Each place of a six-place turning stand needs a rest on which one pipette of up to 130 g hangs by its finger hook and comes free when lifted 25 mm or less. The hook is up to 12 mm wide, reaches 30 to 32 mm from a 25 mm wide body, and has a turned-down tip. Sizes are from the stand's axis and the top of the arm below. The arm ends at 60 mm, with flanks at 18.5° to each side, and has a lip 1.5 mm high set 1.2 mm in from its edge. Inside the lip the arm is an open pocket, from 17 to 58 mm, which the rest must cover to keep spills out. A screw tower at 50 mm radius, top at +7 mm, passes a 2.9 mm screw that stands 7.3 mm out of it. The next places are 60° away, and a 26 mm handle stem rises on the axis from +2 mm. A careless push is 15 N. 60,000 are needed a year, wiped with ethanol.

Weight alone should hold the pipette, so the shape does the work. A channel floor climbs from a front face at 75 mm radius to a crest at 57 mm, 20.3 mm up, then drops 11 mm in a steep step at about 45 mm. That is 30 mm behind the face, so the hook's tip falls just behind the step while the body rests in front. Behind the crest the floor lies at most about 12 mm below it, which keeps the lift short.

Cheeks rise 7 mm above the crest. The channel narrows from 28 mm at the front to 20 mm at the step and centres the hook.

At 60,000 a year it is moulded, in ABS, hollow from below with 2 mm under the channel. The parting line stays off the hook's seat. A rebate fits over the arm's lip, and a 6 mm boss takes the screw. The core reaches up into the cheeks, but their tops and inner ends stay about 5 mm thick and may show sink marks.

The model, in build123d:

```python
"""Saddle. A sector of an arched ring, with bevelled flanks and a channel over its crest."""

from math import radians, sin, tan
from build123d import *

RIB_DRAFT = 0.6
EDGE_R = 1
FIT = 0.1
CUTTER = 100  # reach of a cutting body
SCREW_PILOT, PILOT_L, BOSS_D = 2.35, 10, 6
PLACES = 6
ARM_L = 60
FLANK_ANGLE = 18.5
REVEAL = 0.6
SCREW_AT = 50
TOWER_H = 7
LAP, LIP_H, HOOD_AT, HOOD_H = 1.1, 1.5, 15, 3.1  # lap joint of arm and saddle
SKIRT = 15
ARCH = [(84.6, -SKIRT), (84, 0), (80, 13), (69.5, 23.5), (54.5, 27.5), (42, 24.3), (33, 17), (19.5, -3)]
FLOOR = [(75.5, -SKIRT - 2), (75, -2), (72.5, 9.5), (66, 17.3), (57, 20.3), (49, 19.8), (46.3, 18.8), (45.3, 17), (44.7, 14.5), (42, 10.7), (36, 8.8), (24, 8)]
HEM = [(ARM_L + REVEAL, -11.2), (68, -9.5), (77, -10), (83.5, -12.4)]
RIM_ANGLE, BEVEL, FLANK_DRAFT, HEM_R = 16, 3.5, 1, 0.8
CHANNEL_OFFSET, CHANNEL_ANGLE, CHANNEL_DRAFT, CHANNEL_R = 1.5, 9.5, 3, 5.5
SADDLE_WALL = 2
CEILING = [(73.5, -SKIRT - 2), (73, -2), (70.6, 8.8), (65, 15.5), (57, 18.3), (50, 17.8), (48, 17), (46.8, 14), (42.5, 8.5), (36, 6.8), (24, 6)]
CORE = [(81.6, -SKIRT), (80.8, 1), (76.5, 13), (68, 20.8), (59, 23), (50, 20.3), (43, 14.5), (35, 10), (28, 5), (22.5, -3)]


def lean(height, angle=RIB_DRAFT):
    """How far a drafted wall moves over its height."""
    return height * tan(radians(angle))


def parallel(points, distance):
    """Points of the curve that runs at a distance to the left of a spline."""
    if not distance:
        return points
    curve = Edge.make_spline([Vector(p) for p in points])
    return [tuple(curve @ (i / 16) + (curve % (i / 16)).rotate(Axis.Z, 90) * distance)[:2] for i in range(17)]


def outline(curve, *corners):
    """A face bounded by a spline, and by straight lines from its end through the corners to its start."""
    with BuildSketch() as face:
        with BuildLine():
            Spline(*curve)
            Polyline(curve[-1], *corners, curve[0])
        make_face()
    return face.sketch


def wedge(angle, length, apex=0):
    """A triangle that opens along +x by the angle to each side."""
    with BuildSketch() as face:
        Polygon((apex, 0), (length, -lean(length - apex, angle)), (length, lean(length - apex, angle)), align=None)
    return face.sketch


def pin(radius, height):
    """A round boss or core that widens upward by the draft."""
    with BuildPart() as cone:
        Cone(radius, radius + lean(height), height, align=(Align.CENTER, Align.CENTER, Align.MIN))
    return cone.part


def arm_plan(inset):
    """An arm seen from above, drawn in by the inset."""
    with BuildSketch() as plan:
        add(wedge(FLANK_ANGLE, ARM_L - inset, inset / sin(radians(FLANK_ANGLE))))
        split(bisect_by=Plane.YZ.offset(HOOD_AT + inset))
    return plan.sketch


def arch(curve):
    """A saddle's side view under a curve."""
    return outline(curve, (curve[-1][0], curve[0][1]))


def flank_plane(side, angle, draft=0, inset=0):
    """An upright plane at an angle to the saddle's middle, leaning in by the draft."""
    return Plane(Rot(Z=side * angle) * Pos(Y=-side * inset) * Rot(X=90 + side * draft))


def channel(floor, inset):
    """The room for the finger hook: over the crest, between the cheeks."""
    with BuildPart() as room:
        with BuildSketch(Plane.XZ.offset(-CUTTER / 2)):
            add(outline(floor, (floor[-1][0], CUTTER / 2), (CUTTER, CUTTER / 2), (CUTTER, floor[0][1])))
        extrude(amount=CUTTER)
        for side in (1, -1):
            cheek = flank_plane(side, CHANNEL_ANGLE, -CHANNEL_DRAFT, -CHANNEL_OFFSET - inset)
            split(bisect_by=cheek, keep=Keep.TOP if side > 0 else Keep.BOTTOM)
        fillet(room.edges().filter_by(GeomType.LINE, reverse=True), CHANNEL_R + inset)
    return room.part


def underside():
    """All below the saddle's lower edge: the notch for the arm, and the arched hem of the skirt."""
    with BuildPart() as below:
        with BuildSketch(Plane.XZ.offset(-CUTTER)):
            add(outline(HEM, (2 * CUTTER, HEM[-1][1]), (2 * CUTTER, -CUTTER), (-CUTTER, -CUTTER), (-CUTTER, 0), (ARM_L + REVEAL / 2, 0)))
        extrude(amount=2 * CUTTER)
    return below.part


def saddle_hollow():
    with BuildPart() as hollow:
        with BuildSketch(flank_plane(-1, 180 / PLACES)):
            add(arch(CORE))
        revolve(revolution_arc=360 / PLACES)
        for side in (1, -1):
            split(bisect_by=flank_plane(side, FLANK_ANGLE, FLANK_DRAFT, SADDLE_WALL), keep=Keep.TOP if side > 0 else Keep.BOTTOM)
        add(channel(CEILING, SADDLE_WALL), mode=Mode.SUBTRACT)
        with Locations((SCREW_AT, 0, TOWER_H)):
            add(pin(BOSS_D / 2, SKIRT), mode=Mode.SUBTRACT)
    return hollow.part


with BuildPart() as saddle:
    with BuildSketch(flank_plane(-1, RIM_ANGLE)):
        add(arch(ARCH))
    revolve(revolution_arc=2 * RIM_ANGLE)
    for side in (1, -1):
        with BuildSketch(flank_plane(side, RIM_ANGLE)):
            add(arch(ARCH))
        with BuildSketch(flank_plane(side, FLANK_ANGLE, FLANK_DRAFT)):
            add(arch(parallel(ARCH, BEVEL)))
        loft(ruled=True)
    fillet(saddle.edges().sort_by(SortBy.LENGTH)[-4:], 2 * EDGE_R)
    add(channel(FLOOR, 0), mode=Mode.SUBTRACT)
    fillet([e for e in saddle.edges(Select.NEW) if e.center().Z > 0], EDGE_R)
    add(underside(), mode=Mode.SUBTRACT)
    fillet(saddle.faces().filter_by(GeomType.EXTRUSION).sort_by(Axis.Z)[0].edges().filter_by_position(Axis.X, ARM_L + 1, CUTTER), HEM_R)
    with BuildSketch():  # a low hood over the inner end of the arm's pocket
        add(arm_plan(0))
        split(bisect_by=Plane.YZ.offset(2 * HOOD_AT), keep=Keep.BOTTOM)
    extrude(amount=HOOD_H, taper=FLANK_DRAFT)
    add(saddle_hollow(), mode=Mode.SUBTRACT)
    extrude(arm_plan(LAP), amount=LIP_H + FIT, taper=FLANK_DRAFT, mode=Mode.SUBTRACT)  # rebate for the arm's lip
    with BuildSketch(Plane.XY.offset(TOWER_H)):
        with Locations((SCREW_AT, 0)):
            Circle(SCREW_PILOT / 2)
    extrude(amount=PILOT_L, taper=RIB_DRAFT, mode=Mode.SUBTRACT)

result = saddle.part
```
